Each wheel hub of our 115 kg patrol robot runs on two 6004 bearings (20 x 42 x 12) on a 20 k6 axle. We need the piece that keeps their inner rings apart. The outer rings are already held exactly 12 mm apart by a sleeve of 35 mm bore. A lock nut clamps both inner rings and your piece against the axle's collar with up to 10 kN. The inner rings' faces reach out to 27 mm diameter, and beyond that are the seals, which stand still while your piece turns. The bearings are sealed and greased for life. Four per robot, 240 a year.

The length decides whether the bearings run free. If this sleeve were shorter than the outer one, the nut would load the balls against each other, so it is 12 mm like its partner, and faced after parting to between 12.01 and 12.03 mm, because the nut's 10 kN squeezes it by 0.008 mm.

The bore is 20.2: it slips over the k6 journal and leaves centring to the bearings. The outside is 26, which stays on the ring's face, 0.5 mm inside its edge, and off the seal.

That leaves a ring of π/4 x (26² - 20.2²) = 210 mm². Under 10 kN it carries 48 MPa, far below the yield of 6061-T6, so steel isn't needed. It is turned from tube and tumbled, since a burr on an end face would tilt a bearing ring.

CAD program (CadQuery, mm):

```python
"""Inner spacer."""

import cadquery as cq

HUB_SPACER = 12


def make_sleeve(bore, d, length):
    return cq.Workplane("XY").circle(d / 2).circle(bore / 2).extrude(length)


INNER_SPACER = (20.2, 26, HUB_SPACER)

result = make_sleeve(*INNER_SPACER)
```
